Next to the bulb of a microscope's illuminator sits the collector lens, in a round aluminium cell. This part keeps the lens in its cell.

Measured from the lens's flat back face toward the bulb:

- Lens: glass, 40 mm across, flat at the back. At least 35 mm must stay clear for light.
- Cell: M41 x 0.5 inside thread, ending 3.4 mm behind the lens. Nothing may project beyond that.
- The filament of a 100 W halogen bulb is 28 mm away, so the parts run hot and cool again with every use.
- The lens must be replaceable, with a tool that reaches in from the back.
- It must neither chip the lens nor reflect stray light.

Yearly need: 2,000.

Cement would age in this heat and make the lens hard to replace, so a threaded ring holds it. The ring is turned from 6061-T6, the same metal as the cell, so the thread keeps its fit as both warm up. The glass grows less than the metal, by about 0.003 mm per millimetre at a rise of 150 K. Over the 4.4 mm from the lens's seat to the ring, that leaves 0.01 mm of play. The seat is an edge 35 mm across, on which the lens's domed front rests at a slope of about 45 degrees. Its radius of 17.5 mm outgrows the glass by 0.05 mm, and the lens can sink forward as far, which makes about 0.06 mm of play in all. The grip slackens by that much and returns on cooling, which does a collector lens no harm. It is anodised dark, with the thread masked.

The outside carries M41 x 0.5 over its full 3 mm. That gives six turns of thread, counting those that the chamfers cut into, and leaves the ring 0.4 mm below the cell's end. Both edges of the thread have a 0.3 mm chamfer. The front edge enters the cell first, and if it were sharp, so fine a thread would easily be crossed. Its chamfer leaves the front face 40.4 mm across, still wider than the lens.

The bore is 36 mm. It clears the light and covers the outer 2 mm of the lens all round, so the pressure is spread over a flat band of glass.

Two holes of 1.2 mm, 38.2 mm apart and 1.5 mm deep, take a pin spanner. They stop halfway through the ring, so the pins cannot touch the lens.

The model, in build123d:

```python
"""Collector ring."""

from build123d import *

Z = Vector(0, 0, 1)
CUT = Mode.SUBTRACT
SIDES = (-1, 1)


def aim(at, along, across=None):
    return Plane(origin=at, x_dir=across, z_dir=along).location


def outline(points):
    """A face through (x, y); a third number rounds that corner, or chamfers it if negative."""
    anticlockwise = sum(a[0] * b[1] - a[1] * b[0] for a, b in zip(points, points[1:] + points[:1])) > 0
    with BuildSketch() as sketch:
        Polygon(*[p[:2] for p in (points if anticlockwise else points[::-1])], align=None)
        for x, y, size in (p for p in points if len(p) > 2):
            corner = sketch.vertices().sort_by_distance((x, y))[0]
            fillet(corner, size) if size > 0 else chamfer(corner, -size)
    return sketch.face()


def turned(profile, mode=Mode.ADD):
    revolve(Plane.XZ * outline(profile), Axis.Z, mode=mode)


def holes(points, along, d, depth, **more):
    return [dict(at=tuple(p), along=tuple(along), d=d, depth=depth, **more) for p in points]


def drill(table):
    cutters = []
    for hole in table:
        r, depth, sink, size = hole["d"] / 2, hole["depth"], hole.get("countersink", 0) / 2, hole.get("tap", hole.get("ream", 0)) / 2
        end = hole.get("tap_depth", depth - 0.5)
        mouth = [(sink, 0), (r, sink - r)] if sink else [(size, 0), (size, end), (r, end)] if size else [(r, 0)]
        section = [(0, -1), (mouth[0][0], -1), *mouth, (r, depth), (0, depth + 0.6 * r)]
        cutters.append(aim(hole["at"], hole["along"]) * Solid.revolve(Plane.XZ * outline(section), 360, Axis.Z))
    if cutters:
        add(cutters, mode=CUT)


COLLECTOR_RING_HOLES = holes([(s * 19.1, 0, 3) for s in SIDES], -Z, 1.2, 1.5)  # for a pin spanner
profile = [(18, 0), (20.5, 0, -0.3), (20.5, 3, -0.3), (18, 3)]  # the front edge, at 0, enters the cell's thread first
table = COLLECTOR_RING_HOLES

with BuildPart() as piece:
    turned(profile)
    drill(table)

result = piece.part
```
